Needed: the outer panel of a light delta's right wing, between the inner wing and the tip, with a control surface hinged behind it. 100 a year.

Positions are offsets from the centreline and stations behind the nose; all features lie on the chord plane.

- Section: symmetric, 10% thick. Leading edge from station 358 at offset 166.5 to station 496 at offset 315. Trailing edge, control surface included, from 616 to 603.
- Inner face at 166.5: one 1.75 mm pin at station 546. A spar blade 3.2 mm thick enters at station 430, 18.4 mm high there and 16 mm high at its end, offset 188.
- Outer face at 315: pins at stations 515 and 546. All pins enter 9 mm.
- Control surface: hinge axis at station 564, round nose of radius 5.9 mm at the inner face and 4.2 mm at the outer. Its 1.5 mm hinge wire is pushed in from the tip and needs steadying at offset 235.
- Lift at 10 g: 12 N, giving 0.86 N m at the inner face.
- Lowest possible mass.

A stiff, very light shell is wanted, so I print it in foaming PLA with 0.55 mm skins. It stands on its 1 mm root rib with the span upright, 148.5 mm tall, on a footprint about 203 mm long.

Ordinary ribs would be flat ceilings in that position. Mine run diagonally at 30° to the span, so they grow without support and also brace the skins in torsion. Spanwise webs stand at stations 515 and 546, in line with the pins. A narrow box at station 430 takes the spar blade with 0.1 mm of glue on each side.

The rear edge is a cove that follows the control surface's nose at a 0.5 mm gap. At offset 235 a lug reaches back to the hinge wire. It widens toward the wing at 45° to print cleanly. Its 1.8 mm bore only steadies the wire, and a funnel on the tip side catches the wire's end where nobody can see it.

CAD program (build123d, mm):

```python
"""Right outer wing."""

import math
from functools import cache
from build123d import *

SKIN = 0.55  # skins and webs
PLATE = 1.0  # root rib
GLUE = 0.1  # bond line in sockets
LEAD_IN = 0.4  # chamfer on pin bores
FAR = 70  # above and below everything
BODY_ROWS = [(0, 3, 2, 66, 0), (40, 32, 19, 66, 0), (100, 51, 29.5, 66, 0), (160, 63.5, 36, 65, 100), (220, 71.5, 40.5, 63, 310),
             (280, 75, 43, 62, 640), (350, 77, 44, 62, 860), (420, 75, 42, 64, 900), (520, 67, 34, 75, 650), (630, 54, 19, 95, 210)]
HALF_SPAN, TIP_LEADING, TIP_TRAILING = 340, 519.5, 601
LEADING_SWEEP, TRAILING_SWEEP = 43, 4.8
THICKNESS, BLUNT = 0.10, 1.2  # NACA 0010 with a blunt trailing edge
ROOT, PANEL_JOINT, TIP_JOINT = 116, 166.5, 315  # offsets of the print joints
RIB_PITCH, RIB_ANGLE = 60, 30  # diagonal ribs
RIB_HOLE, CELL_CORNER, EDGE_SOLID = 6, 1, 2
SPAR, REAR_SPAR = 430, 546  # stations
JOINER_REACH, JOINER_HIGH, JOINER_END, JOINER_THICK = 188, 24, 16, 3.2
PIN_LENGTH = 18
PIN_BORE = 2.0
PIN_BOSS = 5
PIN_WEB = 14
TIP_PIN = 515
HINGE, SHROUD = 564, 561
COVE_GAP, COVE_WALL = 0.5, 0.7
ELEVON_IN, ELEVON_OUT = 118, 314
HINGE_BORE = 1.8
HINGE_LUGS, LUG_WIDE, LUG_EYE, HINGE_FUNNEL = (148, 235), 3, 2.3, 3.4  # the lugs steady the pin; a funnel leads it into each hidden bore


def leading_edge(x):
    return TIP_LEADING - (HALF_SPAN - abs(x)) * math.tan(math.radians(LEADING_SWEEP))


def trailing_edge(x):
    return TIP_TRAILING + (HALF_SPAN - abs(x)) * math.tan(math.radians(TRAILING_SWEEP))


def airfoil(u, thick):
    """Half the thickness of a NACA four-digit section at the share u of its chord."""
    return 5 * thick * (0.2969 * math.sqrt(u) - 0.126 * u - 0.3516 * u**2 + 0.2843 * u**3 - 0.1036 * u**4) + u * BLUNT / 2


@cache
def body_curves():
    """Fair curves through the rows. Widths and heights are faired as squares, which rounds the nose."""
    stations = [row[0] for row in BODY_ROWS]
    return [Edge.make_spline(points, parameters=stations).geom_adaptor()
            for points in ([(s, w * w, c * c) for s, w, c, _, _ in BODY_ROWS], [(s, b / 100, f) for s, _, _, b, f in BODY_ROWS])]


def height_squared(x, s, side=1):
    """The square of the upper (1) or lower (-1) skin's height; negative outside the outline."""
    (_, wide, crown), (_, belly, fairing) = (curve.Value(s).Coord() for curve in body_curves())
    chord = trailing_edge(x) - leading_edge(x)
    u = (s - leading_edge(x)) / chord
    wing = airfoil(u, THICKNESS * chord) ** 2 if u > 0 else 1.1019 * (THICKNESS * chord) ** 2 * u
    body = crown * (wide - x * x) / (wide + x * x)
    fillet_in = max(fairing - abs(wing - body), 0) ** 3 / (6 * max(fairing, 1) ** 2)
    flatten = 1 - (1 - belly) * max(1 - (x / ROOT) ** 2, 0) ** 2 if side < 0 else 1
    return (max(wing, body) + fillet_in) * flatten**2


def height(x, s, side=1):
    return side * math.sqrt(max(height_squared(x, s, side), 0))


def normal(x, s, side=1, step=0.01):
    return Vector(height_squared(x - step, s, side) - height_squared(x + step, s, side),
                  height_squared(x, s + step, side) - height_squared(x, s - step, side), 4 * step * height(x, s, side)).normalized()


def skin_point(x, s, side=1, depth=0, square_to=Vector(0, 1, 0)):
    """The point that lies depth under the skin, within a section square to the given direction."""
    out = normal(x, s, side)
    within = out - square_to * out.dot(square_to)
    return Vector(x, -s, height(x, s, side)) - within * (depth / within.dot(within))


def steps(first, last, count):
    return [first + (last - first) * k / count for k in range(count + 1)]


def curve(points, closed=False):
    return Edge.make_spline(points, periodic=closed, parameters=list(range(len(points) + closed)))


@cache
def wing_loft(depth):
    """The right wing, depth under its skin."""
    sections = []
    for x in (ROOT - 1, HALF_SPAN + 1):
        chord = trailing_edge(x) - leading_edge(x) - 6 * depth
        points = [skin_point(x, leading_edge(x) + chord * t * t, 1 if t >= 0 else -1, depth, Vector(1, 0, 0)) for t in steps(-1, 1, 28)]
        sections.append(Wire([curve(points), Edge.make_line(points[-1], points[0])]))
    return Solid.make_loft(sections, ruled=True)


def across(s):
    """The section at a station: x to the right, y up, extruding aft."""
    return Plane.XZ.offset(s)


def along(x):
    """The section at an offset: x forward, y up, extruding to the right."""
    return Plane.YZ.offset(x)


SIDES = (1, -1)  # right, left


def in_plan(points):
    return [(x, -s) for x, s in points]


def block(x0, x1, s0, s1, z0=-FAR, z1=FAR):
    return Solid.make_box(x1 - x0, s1 - s0, z1 - z0, Plane((x0, -s1, z0)))


def spanwise(d, x0, x1, s, z=0, end=None):
    """A round bar or, with the diameter of its other end, a cone along the span."""
    plane = Plane((x0, -s, z), x_dir=(0, 1, 0), z_dir=(1, 0, 0))
    return Solid.make_cone(d / 2, end / 2, x1 - x0, plane) if end else Solid.make_cylinder(d / 2, x1 - x0, plane)


def pin_boss(joint, at, way):
    """The boss for half a pin, on one side (way) of a joint face. It runs out in a cone, which prints without support."""
    with BuildPart() as boss:
        with BuildSketch(Plane(joint.from_local_coords(at), x_dir=joint.x_dir, z_dir=joint.x_dir.cross(joint.z_dir * way))):
            Polygon((0, 0), (PIN_BOSS / 2, 0), (PIN_BOSS / 2, PIN_LENGTH / 2 + 1), (0.15, PIN_LENGTH / 2 + 4), (0, PIN_LENGTH / 2 + 4), align=None)
        revolve(axis=Axis(joint.from_local_coords(at), joint.z_dir))
    return boss.part


def pin_hole(joint, at):
    """The bore for a pin on both sides of a joint face, with a lead-in at each mouth."""
    radius, deep = PIN_BORE / 2, PIN_LENGTH / 2 + 0.5
    with BuildPart() as hole:
        with BuildSketch(Plane(joint.from_local_coords(at), x_dir=joint.x_dir, z_dir=joint.x_dir.cross(joint.z_dir))):
            Polygon((0, -deep), (radius, -deep), (radius, -LEAD_IN), (radius + LEAD_IN, 0), (radius, LEAD_IN), (radius, deep), (0, deep), align=None)
        revolve(axis=Axis(joint.from_local_coords(at), joint.z_dir))
    return hole.part


def hinge_bore(*rows):
    """A bore along the hinge through rows of offset and diameter."""
    with BuildPart() as bore:
        with BuildSketch(across(HINGE)):
            Polygon((rows[0][0], 0), (rows[-1][0], 0), *((x, d / 2) for x, d in rows[::-1]), align=None)
        revolve(axis=Axis((0, -HINGE, 0), (1, 0, 0)))
    return bore.part


def joiner_way(reach, high=JOINER_HIGH):
    half = JOINER_THICK / 2 + GLUE
    return block(-reach, reach, SPAR - half, SPAR + half, -high / 2 - GLUE, high / 2 + GLUE)


def nose_radius(x):
    """The elevon's round nose is a cone about the hinge."""
    inner, outer = height(ELEVON_IN, HINGE), height(ELEVON_OUT, HINGE)
    return inner + (outer - inner) * (x - ELEVON_IN) / (ELEVON_OUT - ELEVON_IN)


def cove(gap):
    return spanwise(2 * (nose_radius(ROOT - 2) + gap), ROOT - 2, TIP_JOINT + 2, HINGE, end=2 * (nose_radius(TIP_JOINT + 2) + gap))


def lug_wedge(x, half_high, grow=0):
    """A hinge lug from above: it widens toward the wing, so that it prints without support"""
    narrow, back, length = LUG_WIDE / 2 + 3 * grow, HINGE + LUG_EYE + grow, 10.5
    with BuildPart() as wedge:
        with BuildSketch():
            Polygon(in_plan([(x - narrow, back), (x + narrow, back), (x + narrow + length, back - length), (x - narrow - length, back - length)]), align=None)
        extrude(amount=half_high, both=True)
    return wedge.part


def hinge_lug(x):
    with BuildPart() as lug:
        with BuildSketch(along(x)), Locations((-HINGE, 0)):
            Circle(LUG_EYE - GLUE)
            Rectangle(nose_radius(x) + COVE_GAP + SKIN / 2, 2.4, align=(Align.MIN, Align.CENTER))
        extrude(amount=14, both=True)
        add(lug_wedge(x, 5), mode=Mode.INTERSECT)
        add(hinge_bore((ROOT, HINGE_BORE), (x + 1.5, HINGE_BORE), (x + 6, HINGE_FUNNEL)), mode=Mode.SUBTRACT)
    return lug.part


def wing_cells(x0, x1, back):
    """From above, the cells between the leading edge, the diagonal ribs and the spars, with rounded corners"""
    with BuildSketch() as lattice:
        Polygon(in_plan([(x0, leading_edge(x0) + EDGE_SOLID), (x0, back), (x1, back), (x1, leading_edge(x1) + EDGE_SOLID)]), align=None)
        with Locations([(PANEL_JOINT, -SPAR - k * RIB_PITCH) for k in range(-2, 4)]):
            for side in SIDES:
                Rectangle(2 * HALF_SPAN, SKIN, rotation=side * RIB_ANGLE, mode=Mode.SUBTRACT)
        with Locations((x0, -SPAR)):
            Rectangle(2 * HALF_SPAN, JOINER_THICK + 2 * (GLUE + SKIN), mode=Mode.SUBTRACT)
    with BuildSketch() as cells:
        add([cell for cell in lattice.faces() if cell.area > 0.8 * cell.outer_wire().length])  # slivers stay solid
        offset(amount=-CELL_CORNER, kind=Kind.INTERSECTION)
        offset(amount=CELL_CORNER)
    return cells.sketch


def wing_panel(x0, x1, webs, root_pins, end_pins):
    """A panel with its root rib, diagonal ribs, box spar, spanwise webs and the elevon's cove."""
    root, end, first, last = along(x0), along(x1), x0 + PLATE, x1 + 10
    column = RIB_PITCH / 2 / math.tan(math.radians(RIB_ANGLE))
    joiner_high = JOINER_HIGH + (JOINER_END - JOINER_HIGH) * (x0 - ROOT) / (JOINER_REACH - ROOT)
    with BuildPart() as rooms:
        extrude(wing_cells(first, last, webs[0] - SKIN / 2), FAR / 2, both=True)
        add(block(first, last, SPAR - JOINER_THICK / 2 - GLUE, SPAR + JOINER_THICK / 2 + GLUE))
        add([block(first, last, s0 + SKIN / 2, s1 - SKIN / 2) for s0, s1 in zip(webs, (*webs[1:], SHROUD - 2))])
        for x in (PANEL_JOINT + (k - 0.5) * column for k in range(4)):  # vents from cell to cell
            if x0 < x < x1:
                with BuildSketch(across(webs[0] - 5)), Locations((x, 0)):
                    Polygon((-RIB_HOLE, 0), (0, -RIB_HOLE / 3), (RIB_HOLE, 0), (0, RIB_HOLE / 3), align=None)
                extrude(amount=leading_edge(x) + 13 - webs[0])
        add(wing_loft(SKIN), mode=Mode.INTERSECT)
        add(cove(COVE_GAP + COVE_WALL), mode=Mode.SUBTRACT)
        add([block(x0, x0 + PIN_WEB, s - SKIN / 2, s + SKIN / 2) for s in root_pins], mode=Mode.SUBTRACT)
        add([pin_boss(root, (-s, 0), 1) for s in root_pins] + [pin_boss(end, (-s, 0), -1) for s in end_pins], mode=Mode.SUBTRACT)
    with BuildPart() as panel:
        add(wing_loft(0))
        add(block(x0, x1, 0, SHROUD), mode=Mode.INTERSECT)
        add(cove(COVE_GAP), mode=Mode.SUBTRACT)
        add([room for room in rooms.solids() if room.bounding_box().max.X > x1], mode=Mode.SUBTRACT)  # corners without a vent are solid
        add([joiner_way(x0 + 2, joiner_high), *(pin_hole(end, (-s, 0)) for s in end_pins), *(pin_hole(root, (-s, 0)) for s in root_pins),
             *(spanwise(RIB_HOLE, x0 - 1, first + 1, SPAR + side * RIB_PITCH / 4) for side in SIDES)], mode=Mode.SUBTRACT)
    return panel.part


@cache
def make_right_outer_wing():
    with BuildPart() as wing:
        add(wing_panel(PANEL_JOINT, TIP_JOINT, (TIP_PIN, REAR_SPAR), (REAR_SPAR,), (TIP_PIN, REAR_SPAR)))
        add(hinge_lug(HINGE_LUGS[1]))
    return wing.part


result = make_right_outer_wing()
```
